- Braces the back of a box column against the round foot plate on which it is welded.
- Datum: middle of the column's back face at the foot's upper face; x sideways, y back, z up.
- Column back: 510 wide, 12 thick. Foot: reaches y = 310 at x = ±206.
- Two of these share a backward moment of 5 kN m, from equipment hung behind the column.
- M20 foot bolts at (±96, 176) and (±272, 102) need a 45 mm socket over them.
- A hand hole cover fills x = -140 to 140 from z = 70 up.
- People walk past it and reach over it.
- 40 a year, painted.

Position comes first. At x = ±200 a plate stands between the two bolts on each side, with 66 mm to the nearer bolt's centre, and clears the hand hole cover by 54 mm.

I use a triangle 210 mm along the foot and 330 mm up the column, cut by laser from 12 mm S355. It is taller than it is long because the moment is spread into a thin back wall, and a long weld keeps the wall from being pulled locally. With half the moment each, the section at the column, 315 mm high above the cut corner, sees 2.5 kN m / (12 x 315² / 6) = 13 MPa, so stiffness and weld length set the size, and strength doesn't.

Both tips end in a 20 mm square edge. A sharp point would burn away in welding, and this gives room to carry the weld round the end. The free edges are broken by 0.5 mm for the sake of hands and shins.

The inner corner is cut off by 15 mm along each edge, at 45 degrees, because the column's own weld to the foot runs through it. An 8 mm fillet there would hold a square corner about 4 mm off both faces; the cut clears the face of that weld by (15 - 8) / √2 = 5 mm.

The part in CadQuery (millimetres):

```python
"""Foot gusset, drawn lying flat. From the corner between foot and column, x runs back along the foot, y up the column and z sideways through the plate."""

import cadquery as cq

GUSSET_T = 12
FOOT_GUSSET = (210, 330)
GUSSET_SNIPE = 15  # clears the column's own weld to the foot
EDGE_BREAK = 0.5  # at 45 degrees, on cut edges that lie open to the hand


def gusset(length, height, thickness):
    return (
        cq.Workplane("XY")
        .polyline([(GUSSET_SNIPE, 0), (length, 0), (length, 20), (20, height), (0, height), (0, GUSSET_SNIPE)])
        .close()
        .extrude(thickness)
        .faces("|Z")
        .edges()
        .filter(lambda edge: min(edge.Center().x, edge.Center().y) > 1 and max(edge.Center().x, edge.Center().y) > GUSSET_SNIPE)
        .chamfer(EDGE_BREAK)
    )


result = gusset(*FOOT_GUSSET, GUSSET_T)
```
